This cover closes the right shoulder gearbox of a robot, holds the outer ends of two shafts, and carries a 5.3 kg motor. From the gearbox's joint face, with the output shaft as origin and x toward the motor, it needs a seat for a 100 mm bearing cup with its floor 56 mm up, one for a 47 mm cup at x = 146.25 with its floor 42.25 mm up, a motor face 52 mm up at x = 243.75 (95 mm pilot, four M8 on 130 mm), a seat for a 160 mm lid over the output shaft, and three M8 holes, 10 mm deep on 190 mm round that lid, for the user's equipment; a 183 mm wheel on the second shaft reaches 20 mm above the joint, and the gearbox's 26 mm rim, a belt round radii of 172 and 86 mm about output shaft and motor, takes M8 screws and dowels anywhere. The output bearing sees up to about 15 kN, oil goes in high and drains under the motor (on the robot x slopes down at 66°, and straight down lies 24° anticlockwise of it, seen from outside), and the tooling should also serve a mirrored left cover; 1,200 right-hand ones are needed a year.

The gears mesh well only if both bearings and the motor keep their places, so one stiff piece holds all three. It is sand cast in ductile iron, and the joint face and bearing seats are milled from the inside.

The flat parts are 10 mm thick, and a dome rises over the output bearing to the lid's seat, which is 6 mm deep. Inside, the room clears the large wheel's face by at least 2.5 mm. Twelve M8 screws sit in pockets round the rim, each clamping 24 mm of iron, and two 8 mm dowels hold the position. Their holes are reamed through cover and gearbox together, once the cover is screwed on and set true to the gearbox's seats, so the two stay a pair.

The casting is the same on both sides of its centre line: it has two bosses for the filler and two channels for the drain. Only one of each is drilled, M16 for filling and M10 for draining, so the same pattern serves the left cover too.

CAD program (CadQuery, mm):

```python
"""Right cover. The output shaft is the z axis, which points out of the gearbox; the joint face lies at z = 153."""

import math
import cadquery as cq

STOCK = 3  # left on cast faces that are machined
LEAD = 0.6  # lead-in of every seat
THREAD_PITCH = {3: 0.5, 4: 0.7, 5: 0.8, 6: 1, 8: 1.25, 10: 1.5, 12: 1.75, 16: 1.5, 20: 1.5}
CLEARANCE = {3: 3.4, 4: 4.5, 5: 5.5, 6: 6.6, 8: 9, 10: 11, 12: 13.5}
DRILL_POINT = math.tan(math.radians(20))  # height over radius of a 140 degree point
END_BEARING = (70, 100, 20)
LAY_BEARING = (20, 47, 15.25)
END_CAGE = (90, 5)
LAY_CAGE = (41, 2)
SHIM = 1
# gears: module, teeth, shift
MOTOR_PINION, FIRST_WHEEL = (1, 13, 0.4), (1, 182, -0.4)
LAY_PINION, FINAL_WHEEL = (2.5, 12, 0.4), (2.5, 105, -0.4)
LAY_X = (LAY_PINION[1] + FINAL_WHEEL[1]) * FINAL_WHEEL[0] / 2
MOTOR_X = LAY_X + (MOTOR_PINION[1] + FIRST_WHEEL[1]) * FIRST_WHEEL[0] / 2
SHOULDER_SLANT = 66
FIRST_HUB_Z = (157, 179)
END_CONE_Z = 188
SPLIT, MOTOR_FACE, LID_FACE = 153, 205, 222
CASE_R, CASE_TAIL_R, CASE_RIM = 172, 86, 26
COVER_FLAT, COVER_ROOM, COVER_SEAT, COVER_PCR, DOME_FLAT_R = 187, 177, 177, 156, 104
CENTRE_LID_D, CENTRE_LID_T, PLUG_R, PLUG_ANGLE, PLUG_FACE = 160, 6, 120, 101, 220
MAIN_PCD = 130
MAIN_PILOT = 95
CENTRE = [(0, 0)]


def polar(r, angle, about=(0, 0)):
    return (about[0] + r * math.cos(math.radians(angle)), about[1] + r * math.sin(math.radians(angle)))


def ring(d, count, first=0, about=(0, 0)):
    return [polar(d / 2, first + 360 * k / count, about) for k in range(count)]


def both(points):
    """The points and their mirror images in y."""
    return [(x, side * y) for x, y in points for side in (1, -1)]


def joined(arcs, plane="XY"):
    """A closed outline from arcs (start, middle, end) or sharp corners (point,), with straight lines between them."""
    outline = cq.Workplane(plane).moveTo(*arcs[0][0])
    for k, arc in enumerate(arcs):
        if k:
            outline = outline.lineTo(*arc[0])
        if len(arc) == 3:
            outline = outline.threePointArc(arc[1], arc[2])
    return outline.close()


def hull(circles, grow=0):
    """The outline that a belt takes round circles (x, y, r), listed anticlockwise."""
    normals = [
        math.degrees(math.atan2(v - y, u - x) - math.acos((r - s) / math.hypot(u - x, v - y)))
        for (x, y, r), (u, v, s) in zip(circles, circles[1:] + circles[:1])
    ]
    arcs = []
    for (x, y, r), a, b in zip(circles, normals[-1:] + normals, normals):
        span = (b - a) % 360
        arcs.append([polar(r + grow, a + f * span, (x, y)) for f in (0, 0.5, 1)])
    return joined(arcs)


def rounded(corners, plane="XY"):
    """A polygon through corners (x, y, radius)."""
    arcs = []
    for before, (x, y, r), after in zip(corners[-1:] + corners, corners, corners[1:] + corners[:1]):
        if not r:
            arcs.append([(x, y)])
            continue
        p = cq.Vector(x, y)
        a = (cq.Vector(*before[:2]) - p).normalized()
        b = (cq.Vector(*after[:2]) - p).normalized()
        half = a.getAngle(b) / 2
        points = (
            p + a * (r / math.tan(half)),
            p + (a + b).normalized() * (r / math.sin(half) - r),
            p + b * (r / math.tan(half)),
        )
        arcs.append([v.toTuple()[:2] for v in points])
    return joined(arcs, plane)


def oblong(x0, x1, y0, y1, r):
    return rounded([(x0, y0, r), (x1, y0, r), (x1, y1, r), (x0, y1, r)])


def disc(r, x=0, y=0):
    return cq.Workplane().moveTo(x, y).circle(r)


def stack(*sections):
    """A ruled loft through sections (height, outline)."""
    wires = [outline.val().moved(cq.Location((0, 0, z))) for z, outline in sections]
    return cq.Workplane(obj=cq.Solid.makeLoft(wires, True))


def spun(corners, points=CENTRE):
    """Bodies of revolution about upright axes through the points, from corners (r, z) or (r, z, radius)."""
    body = rounded([(*c, 0)[:3] for c in corners], "XZ").revolve(360, (0, 0, 0), (0, 1, 0)).val()
    return cq.Workplane().newObject([body.moved(cq.Location((x, y, 0))) for x, y in points])


def tip_d(gear):
    module, teeth, shift = gear
    return module * (teeth + 2 + 2 * shift)


def bored(z, points, *steps, above=0, up=1, point=0):
    """Tools for holes from height z, with steps (diameter, depth); a step marked "H7" is a seat, with a lead-in.
    They enter from above, or from below if up is -1."""
    top, outline = above, [(0, above)]
    for d, depth, *seat in steps:
        if seat:
            if len(outline) == 1 and above:
                outline.append((d / 2 + LEAD, above))
            top = min(top, 0)
            outline += [(d / 2 + LEAD, top), (d / 2, top - LEAD), (d / 2, -depth)]
        else:
            outline += [(d / 2, top), (d / 2, -depth)]
        top = -depth
    outline.append((0, top - point * outline[-1][0]))
    return spun([(r, z + up * h) for r, h in outline], points)


def tapped(z, points, size, depth):
    """Tools for blind threaded holes."""
    pitch = THREAD_PITCH[size]
    core = (round(size - pitch + 0.001, 1), depth + 2 * pitch)
    return bored(z, points, (size, depth), core, point=DRILL_POINT)


CASE_PLAN = [(0, 0, CASE_R), (MOTOR_X, 0, CASE_TAIL_R)]
COVER_SCREWS = [
    (-COVER_PCR, 0),
    *both([polar(COVER_PCR, 79), polar(COVER_PCR, 113), polar(COVER_PCR, 147), (125, 120), (220, 85)]),
    (MOTOR_X + 73, 0),
]
COVER_DOWELS = both([polar(COVER_PCR, 105)])
MAIN_SCREWS = ring(MAIN_PCD, 4, 45, (MOTOR_X, 0))
END_CUP_Z = END_CONE_Z + END_BEARING[2]
LAY_TOP = FIRST_HUB_Z[1] + LAY_BEARING[2]
LAY_SEAT_Z = LAY_TOP + SHIM
DRAIN_R, DRAIN_ANGLE, DRAIN_FACE, DRAIN_FLOOR = 73, 90 - SHOULDER_SLANT, 183, 171  # at the lowest point, under the motor


def cover_room():
    """The oil room."""
    room = stack(
        (SPLIT - 20, hull(CASE_PLAN, -CASE_RIM - 1)),
        (SPLIT - STOCK, hull(CASE_PLAN, -CASE_RIM)),
        (171, hull(CASE_PLAN, -CASE_RIM - 1.5)),
        (COVER_ROOM, hull(CASE_PLAN, -CASE_RIM - 9)),
    )
    lay_boss = cq.Workplane(origin=(LAY_X, 0, COVER_ROOM - 1)).circle(36).extrude(230 - COVER_ROOM + 1)
    dome = spun([
        (0, 174), (134, 174), (132, 196, 16), (104, 205, 20), (66, 205, 4), (62, 187), (47, 187),
        (46, END_CUP_Z - STOCK), (42, END_CUP_Z - STOCK), (41, 245), (0, 245),
    ]).cut(lay_boss)
    room = room.union(dome)
    room = room.union(stack((170, disc(45, MOTOR_X)), (225, disc(43, MOTOR_X))))
    room = room.union(stack(
        (SPLIT - 19, disc(tip_d(FIRST_WHEEL) / 2 + 5, LAY_X)),
        (COVER_ROOM - 1.5, disc(tip_d(FIRST_WHEEL) / 2 + 3.5, LAY_X)),
    ))
    for side in (1, -1):  # a channel to each place of the drain
        channel = [(*polar(r, side * DRAIN_ANGLE, (MOTOR_X, 0)), 6) for r in (40, DRAIN_R - 1)]
        room = room.union(stack((SPLIT - 18, hull(channel, 0.5)), (DRAIN_FLOOR, hull(channel, -0.5))))
    return room


def cover_casting():
    body = stack((SPLIT - STOCK, hull(CASE_PLAN)), (COVER_FLAT, hull(CASE_PLAN, -1.3)))
    body = body.faces(">Z").edges().fillet(12)
    body = body.union(spun([
        (0, 170), (CASE_R - 5, 170), (CASE_R - 7, 181), (140, 213, 80), (DOME_FLAT_R, LID_FACE, 20), (0, LID_FACE),
    ]))
    body = body.union(stack(
        (COVER_FLAT - 2, oblong(MOTOR_X - 62, MOTOR_X + 62, -62, 62, 16)),
        (MOTOR_FACE + STOCK, oblong(MOTOR_X - 59, MOTOR_X + 59, -59, 59, 14)),
    ))
    nose = [(LAY_X, 0, 33), (MOTOR_X - 55, -44, 8), (MOTOR_X - 55, 44, 8)]
    body = body.union(stack((COVER_FLAT - 2, hull(nose, 4)), (MOTOR_FACE - 1, hull(nose))))
    body = body.union(spun([(0, 190), (22, 190), (20, MOTOR_FACE + 3, 2), (0, MOTOR_FACE + 3)], [(LAY_X, 0)]))
    body = body.union(spun(
        [(0, 200), (21, 200), (18, PLUG_FACE, 3), (0, PLUG_FACE)], both([polar(PLUG_R, PLUG_ANGLE)])
    ))
    body = body.cut(spun(
        [(0, COVER_SEAT + 2), (14, COVER_SEAT + 2, 2), (16, LID_FACE), (0, LID_FACE)], COVER_SCREWS + COVER_DOWELS
    ))
    return body.cut(cover_room())


def cover_cuts(side):
    return [
        # joint face
        hull(CASE_PLAN, 40).extrude(STOCK + 1).translate((0, 0, SPLIT - STOCK - 1)),
        # shaft seat
        bored(190, CENTRE, (128, 0), (END_BEARING[1], END_CUP_Z + SHIM - 190, "H7"), (END_CAGE[0], LID_FACE - 194),
              above=STOCK + 1, up=-1),
        # lay shaft seat
        bored(FIRST_HUB_Z[1], [(LAY_X, 0)], (64, 0), (LAY_BEARING[1], LAY_SEAT_Z - FIRST_HUB_Z[1], "H7"),
              (LAY_CAGE[0], LAY_SEAT_Z + LAY_CAGE[1] - FIRST_HUB_Z[1]), above=3, up=-1),
        # dowels
        bored(SPLIT, COVER_DOWELS, (8, COVER_SEAT + 2 - SPLIT), up=-1),
        # lid seat
        bored(LID_FACE, CENTRE, (CENTRE_LID_D, CENTRE_LID_T, "H7"), above=1),
        # motor seat
        bored(MOTOR_FACE, [(MOTOR_X, 0)], (154, 0), (MAIN_PILOT, 8, "H7"), above=STOCK + 1),
        # motor screws
        tapped(MOTOR_FACE, MAIN_SCREWS, 8, 16),
        # screw holes
        bored(SPLIT, COVER_SCREWS, (CLEARANCE[8], COVER_SEAT + 2 - SPLIT), up=-1),
        # screws
        bored(COVER_SEAT, COVER_SCREWS, (16, 0), above=3),
        # equipment holes
        tapped(LID_FACE, ring(190, 3, 184), 8, 10),
        # oil plug
        bored(PLUG_FACE - 8, [polar(PLUG_R, side * PLUG_ANGLE)], (26, 0), (16, 18), above=STOCK + 9),
        # drain plug
        bored(DRAIN_FACE, [polar(DRAIN_R, -side * DRAIN_ANGLE, (MOTOR_X, 0))], (16, 0),
              (10, DRAIN_FACE - DRAIN_FLOOR + 1), above=MOTOR_FACE - DRAIN_FACE),
    ]


result = cover_casting()
for tool in cover_cuts(-1):
    result = result.cut(tool, clean=False)
```
